The video module of a small quadcopter lifts out by hand. This is its middle, between two side covers.

Datum: x aft, z up, y from the middle plane.

- Side covers meet it at y = ±9.3, with pins 1.6 mm across and 2 long at (x, z) = (−87.4, 11.2), (−20.6, 11), (−66, 43).
- It stands on a floor at z = 8, between stops at x = −90.65 and −17.55. For air, the floor is open from x = −83 to −35 across y = ±7, and the wall behind from z = 14 up across y = ±4.6.
- Transmitter: 33.5 square, 13 thick, centred on (−39, 29.5), 8 W, air-cooled; USB-C in its top edge, at x = −39, 3.8 off the middle plane.
- Camera: 20 wide, 22 high, reaches 16.6 ahead of its pivot and 7 behind; pivots at (−69, 26.3), looks forward, tilts 0 to 25° up.
- Contact board: 11 × 21.2 × 0.8, centred on x = −28.5, touched from below by six pins in a row across x = −27, 2 mm apart.
- Steel hinge pins in the covers end at x = −18.8, y = ±8.4, z = 34, and must not walk aft.
- 12 N in a 20 g knock.
- 6,000 a year.

This part sets where everything else in the module sits, beside a warm transmitter. PC-ABS shrinks little, does not swell with damp as nylon does, and keeps its shape in that heat.

It is a band, 18.6 mm wide with walls mostly about 1.2 mm, that follows the module's outline. The camera is wider than the band, so the lens opening takes away the whole front wall from about z = 19 to 41; the covers, pinned above and below, bridge that gap. The sides stay open, so the parts can be laid in from one side. The mould parts on the middle plane, with 0.6° of draft each way. Slides draw the roof, floor, lens opening and air outlet. The brow's scoop is 15 mm wide: one of 9.4 mm would leave about 4.5 mm of plastic on each side, which would sink or hold voids. The wide one leaves about 2.6 mm there, and about 3 mm over the boss for the upper pins. That is still more than twice the walls, so a shallow sink may show on the brow.

The contact board slides sideways into two grooves with 0.1 mm of play above it. A floor window lets the six pins through. Two ribs with slanted tops stand under the transmitter's lower corners.

Four floor slots let cooling air in, and a 9 × 12.4 mm outlet in the back lets it go. The back wall closes off the hinge pins, so a loose one cannot leave its hole. The lower bosses for the covers' pins fill their corners, which leaves no thin steel in the mould.

CAD program (CadQuery, mm):

```python
"""Nose frame."""

import math
import cadquery as cq

LEAD_IN = 0.3
GAP = 0.2
TOP = 30
CRADLE_FLOOR = 8
NOSE_WALL = 1.2
JOINT_Y = 9.3
NOSE_FRONT, NOSE_REAR, ROOF_Z = -90.6, -17.6, 47.6
BROW, PEAK = (-76.8, 47), (-58, 51.6)
NOSE_SIDE = [(NOSE_FRONT, CRADLE_FLOOR, 0.8), (NOSE_REAR, CRADLE_FLOOR, 0.8), (NOSE_REAR, TOP + 0.4), (-15.6, 34.7), (-20.8, ROOF_Z, 0.4), (-52, ROOF_Z), (*PEAK, 0.4), (*BROW, 0.4), (NOSE_FRONT, 16.4)]
VTX_X = -39
VTX_Z = 29.5
VTX_SIZE = 33.5
NOSE_PINS, PIN_D = [(-87.4, 11.2), (-20.6, 11), (-66, 43)], 1.6
OUTLET_Y, OUTLET_Z = 4.5, (14.6, 27)  # the transmitter's cooling air leaves through the back wall
DOCK_X = -27
CONTACT_W = 11
CONTACT_T = 0.8
CONTACT_X = DOCK_X - 1.5


def whole(half):
    """A starboard half and its mirror image as one outline."""
    return [*half, *[(x, -y, *r) for x, y, *r in half[::-1]]]


def oblong(x0, x1, y0, y1, r=0):
    return [(x0, y0, r), (x1, y0, r), (x1, y1, r), (x0, y1, r)]


def outline(corners, height, inset=0, on="XY"):
    """The closed line through corners (u, v, radius) at a height on a plane, moved inward by inset."""
    at = [cq.Vector(c[0], c[1]) for c in corners]
    hand = math.copysign(1, sum(a.cross(b).z for a, b in zip(at, at[1:] + at[:1])))
    runs = []
    for k, corner in enumerate(corners):
        come, go = (at[k] - at[k - 1]).normalized(), (at[(k + 1) % len(at)] - at[k]).normalized()
        turn = math.atan2(come.cross(go).z, come.dot(go))
        left = cq.Vector(0, 0, 1).cross(come + go).normalized()
        tip = at[k] + left * (hand * inset / math.cos(turn / 2))
        if len(corner) > 2 and corner[2]:
            r = max(corner[2] - inset * hand * math.copysign(1, turn), 0.2)
            leg = r * math.tan(abs(turn) / 2)
            runs.append((tip - come * leg, tip + left * math.copysign(r / math.cos(turn / 2) - r, turn), tip + go * leg))
        else:
            runs.append((tip,))
    line = cq.Workplane(on).workplane(offset=height).moveTo(runs[0][0].x, runs[0][0].y)
    for k, run in enumerate(runs):
        if k:
            line = line.lineTo(run[0].x, run[0].y)
        if len(run) == 3:
            line = line.threePointArc(run[1], run[2])
    return line.close().val()


def prism(corners, start, end, draft, on="XY"):
    """The outline at height start on a plane, drawn to height end and narrowing by the draft."""
    lean = abs(end - start) * math.tan(math.radians(draft))
    return cq.Solid.makeLoft([outline(corners, start, 0, on), outline(corners, end, lean, on)], True)


def sideways(corners, start, end, draft):
    """A side outline (x, z) drawn toward port, from start to end off the middle plane."""
    return prism(corners, start, end, draft, "XZ")


def post(at, d, start, end, draft):
    """A round boss or hole of diameter d, from start to end off the middle plane."""
    x, z = at
    height = abs(end - start)
    top = d / 2 - height * math.tan(math.radians(draft))
    return cq.Solid.makeCone(d / 2, top, height, cq.Vector(x, -start, z), cq.Vector(0, math.copysign(1, start - end), 0))


def facet(body, corners):
    """Cuts a port-side body back to the plane through three corners (x, distance off the middle, z)."""
    a, b, c = (cq.Vector(x, -y, z) for x, y, z in corners)
    out = (b - a).cross(c - a).normalized()
    out = out * -1 if out.y > 0 else out
    return body.cut(cq.Workplane(cq.Plane(a, b - a, out)).rect(200, 200).extrude(50))


def lens_opening():
    half = [(7, 44.2), (11, 39.2), (11, 21.4), (8.4, 17.6)]
    return prism([*half, *[(-y, z) for y, z in half[::-1]]], -73.5, -96, -0.6, "YZ")


FRAME_ROOM = [(-89.3, CRADLE_FLOOR + NOSE_WALL), (NOSE_REAR - 1.3, CRADLE_FLOOR + NOSE_WALL), (NOSE_REAR - 1.3, TOP + 0.7), (-17.9, 34.7), (-22.1, ROOF_Z - NOSE_WALL), (-54.4, ROOF_Z - NOSE_WALL),
              (-57, 48.8), (-59.2, 48.4), (-60.2, 45.7), (-63.4, 45.7), (-64.6, 44.6), (-76.4, 44.6), (-89.3, 16.2)]


def frame_top_cuts():
    """Transmitter window, brow scoop and the recess in the back."""
    window = whole([(-53, 5.6, 1), (-46.6, 5.6), (-45.5, 7.3), (-32.5, 7.3), (-31.4, 5.6), (-24.4, 5.6, 1)])  # takes the largest USB-C overmould, 12.35 x 6.5
    back = cq.Solid.makeLoft([cq.Wire.makePolygon([(x, -y, z), (-10, -y, z), (-10, y, z), (x, y, z)], close=True) for x, y, z in ((-17.6, 3.6, 37.5), (-22, 5.7, 49.4))], True)
    return [prism(window, ROOF_Z - 1.6, 56, -1), prism(oblong(-75.6, -61.4, -7.5, 7.5, 1), 47.1, 56, -14), back]  # the scoop is wide, to thin the brow on both sides


def frame_floor_cuts():
    """Window for the spring pins, and air slots."""
    return [prism(oblong(x - w, x + w, -y, y, 0.5), CRADLE_FLOOR + NOSE_WALL + 0.1, 4, -1) for x, w, y in ((DOCK_X, 1.6, 6.3), (-38, 1, 6), (-42, 1, 6), (-46, 1, 6), (-50, 1, 6))]


def frame_outlet():
    return prism(oblong(-OUTLET_Y, OUTLET_Y, *OUTLET_Z, 1), NOSE_REAR - 1.5, -10, -1, "YZ")


def transmitter_seat(way, foot):
    """A rib whose slanted top takes a lower corner of the transmitter."""
    x, z = VTX_X + way * (VTX_SIZE / 2 - 0.65), VTX_Z - VTX_SIZE / 2 + 0.65
    return sideways([(x - way, foot), (x + way, foot), (x + way, z + 1), (x - way, z - 1)], 0, 5, 0.5)


def pin_bosses(d, start, end, draft):
    """The bosses for the side covers' pins; the two lower ones fill their corners, solid with floor and end wall."""
    *lower, upper = NOSE_PINS
    r, foot = d / 2, CRADLE_FLOOR + NOSE_WALL / 2
    walls = [(NOSE_FRONT + NOSE_WALL / 2, 1), (NOSE_REAR - NOSE_WALL / 2, -1)]
    corners = [[(wall, foot), (x + way * r, foot), (x + way * r, z + r, r), (wall, z + r)] for (x, z), (wall, way) in zip(lower, walls)]
    return [*[sideways(corner, start, end, draft) for corner in corners], post(upper, d, start, end, draft)]


def make_nose_frame():
    board_z = CRADLE_FLOOR + NOSE_WALL + CONTACT_T + 0.1
    frame = cq.Workplane(obj=sideways(NOSE_SIDE, 0, JOINT_Y, 0.6))
    frame = facet(frame, [(BROW[0], 7, BROW[1]), (PEAK[0], 7, PEAK[1]), (BROW[0], JOINT_Y, BROW[1] - 1.6)])
    frame = frame.cut(sideways(FRAME_ROOM, 0, JOINT_Y, -0.6))
    for boss in pin_bosses(4, 0, JOINT_Y, 0.6):
        frame = frame.union(boss)
    for way, wall in ((1, 2.2), (-1, NOSE_WALL)):  # grooves for the contact board
        edge = CONTACT_X + way * (CONTACT_W / 2 + GAP)
        frame = frame.union(sideways([(edge + way * wall, 8.6), (edge + way * wall, board_z + 1), (edge - way * 0.8, board_z + 1), (edge - way * 0.8, board_z), (edge, board_z), (edge, 8.6)], 0, JOINT_Y, 0.5))
    frame = frame.union(transmitter_seat(-1, CRADLE_FLOOR + 0.6)).union(transmitter_seat(1, board_z + 0.4))
    for at in NOSE_PINS:  # holes with a lead-in at the mouth
        frame = frame.cut(post(at, PIN_D + GAP, JOINT_Y, 0.8, 0.5))
        frame = frame.cut(post(at, PIN_D + GAP + 2 * LEAD_IN, JOINT_Y, JOINT_Y - 1.5 * LEAD_IN, 45))
    frame = frame.mirror("XZ", union=True)
    for opening in [lens_opening(), frame_outlet(), *frame_top_cuts(), *frame_floor_cuts()]:
        frame = frame.cut(opening)
    return frame


result = make_nose_frame()
```
